A flap closes the passage between two chambers of a soldering machine. Along its top edge it meets a rubber lip, and this part holds that lip under the housing's removable lid.

Datum: the lid's underside, z = 0; the flap's closing plane, y = 0.
- The lid is 2 mm stainless steel and is lowered from above onto the housing's rim. What hangs under it goes between walls at x = ±210.
- The lip profile has a slot 2 mm wide and 8 mm deep. The edge it is pushed onto must lie on the closing plane at z = -18.
- Only the lip's pressure acts on it, under 5 N.
- With the lid off, the passage must be clear for service.
- Hot, damp with inert fluid, up to 200 °C.
- 25 a year.

The part goes on the lid rather than between the walls, so that it lifts away with it and clears the passage.

It is an angle of 2 mm stainless steel 304, the thickness that the lip's slot takes, laser-cut and bent once. The upright leg is centred on the closing plane and ends 18 mm below the lid. The lip covers its lower 8 mm. The other leg, 26 mm wide, lies flat against the lid for welding.

At 417 mm long it leaves 1.5 mm to each wall, enough to lower the lid by hand without scraping. With less than 5 N on the lip, an 18 mm leg needs no ribs. Lid and lintel are passivated together after welding.

CAD program (CadQuery, mm):

```python
"""Lintel."""

import cadquery as cq

WALL = 2
LID_SEAT = 4
INSIDE_X = 210
RIM_Z = 1185
LID_Z = RIM_Z + LID_SEAT
LINTEL_Z = 1171

lintel = (
    cq.Workplane("YZ")
    .polyline([
        (25, 0),
        (-WALL / 2, 0),
        (-WALL / 2, LINTEL_Z - LID_Z),
        (WALL / 2, LINTEL_Z - LID_Z),
        (WALL / 2, -WALL),
        (25, -WALL),
    ])
    .close()
    .extrude(INSIDE_X - 1.5, both=True)
)

# bent at one thickness inside
lintel = lintel.edges(cq.selectors.NearestToPointSelector((0, -WALL / 2, 0))).fillet(2 * WALL)
lintel = lintel.edges(cq.selectors.NearestToPointSelector((0, WALL / 2, -WALL))).fillet(WALL)

result = lintel
```
